The hood of a barn robot is held down by two key locks, and each needs something on the deck to catch. The lock's axis is 67.5 mm above the deck and square to the hood's skin. Its hook is a 3 mm plate that turns in a plane 25 to 28 mm inside the skin. When locked, the hook's finger lies straight below the axis with its upper edge 34.5 mm above the deck; a quarter turn swings it clear.

A pull on the hood must not turn the lock, and the finger needs about 3 mm of play so that it always goes home. Allow 500 N upward on one hook, for somebody tugging at a locked hood. The place is damp and splashed. 300 a year, welded to a stainless deck.

I let the finger swing under a prong directly below the lock's axis. A pull then passes through the axis and has no lever to turn the lock.

The part is one flat profile, laser-cut from 4.76 mm 304 stainless, which welds readily to the deck. The prong's underside is 37.5 mm up, 3 above the finger. It reaches from the upright, 36 mm inside the skin, out to 20.5, so it covers the hook's plane on both sides and leaves 8 mm behind the hook.

At 500 N the prong's root carries 500 × 9.3 = 4.7 N m on a section 12 mm high, about 41 MPa. The upright widens to 28 mm at the deck, where the lever is longest, and the stress there is lower still.

The part in build123d (millimetres):

```python
"""Lock keeper. The lock's hook swings under its prong, straight below the lock's axis, so a pull on the hood doesn't turn the lock; x runs into the nose from the hood's skin, y up from the deck."""

from build123d import *

PLATE = 4.76
DECK_T = 9.53
LOCK_Z = 205
CAM_REACH = 33
CAM_GAP = 3
PRONG_TIP = 20.5
PRONG_ROOT = 36
PRONG_H = 12
DECK_LOW = 128
DECK_TOP = DECK_LOW + DECK_T

prong = LOCK_Z - CAM_REACH + CAM_GAP - DECK_TOP
with BuildPart() as keeper:
    with BuildSketch():
        with BuildLine():
            Polyline((PRONG_ROOT, 0), (PRONG_ROOT + 28, 0), (PRONG_ROOT + 16, prong + PRONG_H), (PRONG_TIP, prong + PRONG_H), (PRONG_TIP, prong), (PRONG_ROOT, prong), close=True)
        make_face()
    extrude(amount=PLATE / 2, both=True)

result = keeper.part
```
